A 3 kg digital counter stands on a swivelling stalk and tilts 15 degrees each way. Design the block between stalk and counter. Datum: the centre of the stalk's flat top, z up, x across.

The stalk has an M8 x 1 stud, 10 long. The counter sits on a steel yoke with cheeks 42 apart. They have 6.6 holes at z = 19 for an M6 hinge bolt, which also pinches the cheeks for friction, and 12 mm holes at z = 34.3 for limiting the tilt. The yoke's roof is at z = 67. Two screw heads, 9.5 across, hang 2.75 below it at x = ±12.

Someone may knock the counter with 100 N, 196 above the hinge. A cable clamp, 20 x 10, is glued to the back at hinge height. We make 150 a year.

The block fills the 42 between the cheeks, so the hinge bolt pinches them against its sides and friction holds the tilt. I saw it from 6061 flat bar, 30 deep, and anodise it.

The cheeks' 12 mm holes limit the tilt if a pin stands in them. They are 15.3 from the hinge, and 15 degrees moves them 2 × 15.3 × sin 7.5° = 4 mm. The pin must therefore be 12 − 8 = 4 mm thick, and gets a 4 mm cross hole. A knock puts 100 × 196/15.3 = 1.3 kN on it. The cheeks load only the pin's ends, and so thin a pin bends, so it bears mainly on the first few millimetres of aluminium at each side. Over 4 mm at each end that is 1300/(2 × 4 × 4), about 40 MPa. The edge may see three or four times as much, still under the 240 MPa at which 6061-T6 yields.

The M8 x 1 hole is 13 deep and stops 2.7 short of the 6.6 hinge hole. The body is 56 high, with a milled rib, 10 wide, up to 63. The rib passes between the screw heads, and its corners clear the tilting roof by 1.6. The plain back takes the cable clamp.

The part in CadQuery (millimetres):

```python
"""Knuckle."""

from math import radians, sin
import cadquery as cq

CLEAR = {3: 3.4, 4: 4.5, 5: 5.5, 6: 6.6, 8: 9, 10: 11}  # holes for metric screws

STALK_H = 23
KNUCKLE = (42, 30, 56)
HINGE_Z = 42
RIB_W, RIB_TOP, READOUT_TILT, YOKE_PIN, YOKE_STOP = 10, 63, 15, 4, 12
YOKE_PIN_Z = HINGE_Z + (YOKE_STOP - YOKE_PIN) / 4 / sin(radians(READOUT_TILT / 2))  # a pin in wide holes ends the tilt

side = cq.Workplane("YZ", origin=(KNUCKLE[0] / 2, 0, 0))

knuckle = (
    cq.Workplane("XY")
    .box(*KNUCKLE, centered=(True, True, False))
    .union(cq.Workplane("XY").box(RIB_W, KNUCKLE[1], RIB_TOP, centered=(True, True, False)))
    .faces("<Z")
    .workplane(origin=(0, 0, 0))
    .hole(8, 13)
    .copyWorkplane(side)
    .pushPoints([(0, HINGE_Z - STALK_H)])
    .hole(CLEAR[6])
    .copyWorkplane(side)
    .pushPoints([(0, YOKE_PIN_Z - STALK_H)])
    .hole(YOKE_PIN)
)

result = knuckle
```
